The lid of a vehicle's flat equipment deck also holds two laser scanners, 0.22 kg each, that hang beneath it. From the lift's centre, with the nose toward −y, it drops into a rim 428 × 712 mm inside, its corners cut 53 × 71 mm and blended. Sixteen M4 spacers stand at (±148, ±344), (±203, ±253), (±203, ±84) and (±128, ±263). The scanners hang at (−161, −311) and (161, 311), each by four M3 screws at ±15 mm. A mast 146 mm wide passes at the front edge, its back at y = −320, with a separate collar held by M3 screws at (±40, −312). A round lift carrier, 316 mm across, moves up and down through the middle, and with it four nut sleeves beneath it that reach 164 mm from the centre. Hands touch the lid, but no cart load reaches it. Build 400 a year, for dry rooms.

Nothing heavy rests on the lid, so weight and flatness decide. In 4 mm 5052 sheet it weighs about 2.2 kg; steel of that thickness would be 6.4 kg. Laser cutting gives the outline and all holes in one step.

The thickness comes from the screws. A countersunk M4 head takes 2.2 mm, which leaves 1.8 mm under it, and the collar's two M3 screws get a thread in the sheet itself. All other screws are countersunk, so the top stays level.

The lid is 0.4 mm smaller than the rim all round. The opening for the carrier is 334 mm, 9 mm free all round its disc but only 3 mm at the four nut sleeves, so it must not be made smaller. That leaves only 47 mm of sheet beside it, which the spacers at y = ±84 hold down. The notch for the mast is 148 mm wide and open to the front, so the lid slides in with the mast standing. Its edges are drawn sharp; hands meet them, so they still have to be brushed.

CAD program (build123d, mm):

```python
"""Deck top."""

from build123d import *

ADD = Mode.ADD
CUT = Mode.SUBTRACT
FAR = 600
CLEAR = {3: 3.4, 4: 4.5, 5: 5.5, 6: 6.6, 8: 9}
SUNK_HEAD = 2.24
HALF_W, HALF_L = 228, 370
CORNER_X, CORNER_Y = 60, 80
END_BLEND, SIDE_BLEND = 40, 100
DECK_IN = 12
DECK_T = 4
SKIRT_T = 2
OPENING_R = 167
DECK_SCREWS = [(148, 344), (203, 253), (203, 84), (128, 263)]
SCANNER_AT = (161, 311)
SCANNER_BOLTS = 15
MAST_BACK = -320
MAST_NOTCH = 74


def corners(x, y):
    return [(x, -y), (-x, -y), (x, y), (-x, y)]


def around(centre, spots):
    return [(centre[0] + x, centre[1] + y) for x, y in spots]


def mirrored(half):
    """A whole outline from its right half."""
    return half + [(-p[0], *p[1:]) for p in reversed(half)]


def outline(points, plane=Plane.XY):
    """A polygon; a third number rounds that corner."""
    with BuildSketch(plane) as sketch:
        flat = [p[:2] for p in points]
        area = sum(a[0] * b[1] - a[1] * b[0] for a, b in zip(flat, flat[1:] + flat[:1]))
        Polygon(*(flat if area > 0 else flat[::-1]), align=None)
        for radius in sorted({p[2] for p in points if len(p) > 2}):
            spots = [Vector(p[:2]) for p in points if p[2:] == (radius,)]
            fillet([v for v in sketch.vertices() if any((Vector(v) - s).length < 1e-6 for s in spots)], radius)
    return sketch.sketch


def rect(u0, u1, v0, v1, *radius):
    return [(u0, v0, *radius), (u1, v0, *radius), (u1, v1, *radius), (u0, v1, *radius)]


def prism(points, plane, length, mode=ADD):
    extrude(outline(points, plane), length, dir=plane.z_dir, mode=mode)


def rods(diameter, spots, start, end, plane=Plane.XY, mode=ADD, end_diameter=None):
    """Cylinders or cones square to the plane, between two heights over it."""
    with Locations(*[plane.location * Pos(u, v, (start + end) / 2) for u, v in spots]):
        if end_diameter is None:
            Cylinder(diameter / 2, end - start, mode=mode)
        else:
            Cone(diameter / 2, end_diameter / 2, end - start, mode=mode)


def holes(diameter, spots, start=-FAR, end=FAR, plane=Plane.XY, end_diameter=None):
    rods(diameter, spots, start, end, plane, CUT, end_diameter)


def sunk_holes(thread, spots, top, depth, plane=Plane.XY):
    """Clearance holes, countersunk for ISO 10642."""
    head = SUNK_HEAD * thread
    holes(CLEAR[thread], spots, top - depth, top, plane)
    holes(CLEAR[thread], spots, top - (head - CLEAR[thread]) / 2, top + 0.5, plane, head + 1)


CENTRE = [(0, 0)]


def plan(inset):
    """The body's outline, moved inward."""
    side = (HALF_W - inset, HALF_L - CORNER_Y - inset / 3, max(SIDE_BLEND - inset, 30))
    end = (HALF_W - CORNER_X - inset / 2, HALF_L - inset, max(END_BLEND - inset, 12))
    return mirrored([(end[0], -end[1], end[2]), (side[0], -side[1], side[2]), side, end])


def pair(x, centre=(0, 0)):
    return around(centre, [(x, 0), (-x, 0)])


DECK_BOLTS = [p for spot in DECK_SCREWS for p in corners(*spot)]
SCANNERS = [(-SCANNER_AT[0], -SCANNER_AT[1]), SCANNER_AT]
SCANNER_SCREWS = [p for c in SCANNERS for p in around(c, corners(SCANNER_BOLTS, SCANNER_BOLTS))]
COLLAR_SCREWS = pair(40, (0, MAST_BACK + 8))


def mast_notch(thickness):
    prism(rect(-MAST_NOTCH, MAST_NOTCH, -FAR, MAST_BACK + 0.5, 2), Plane.XY, thickness, CUT)


with BuildPart() as part:
    prism(plan(DECK_IN + SKIRT_T + 0.4), Plane.XY, DECK_T)
    mast_notch(DECK_T)
    holes(2 * OPENING_R, CENTRE)
    sunk_holes(4, DECK_BOLTS, DECK_T, DECK_T)
    sunk_holes(3, SCANNER_SCREWS, DECK_T, DECK_T)
    holes(3, COLLAR_SCREWS)

result = part.part
```
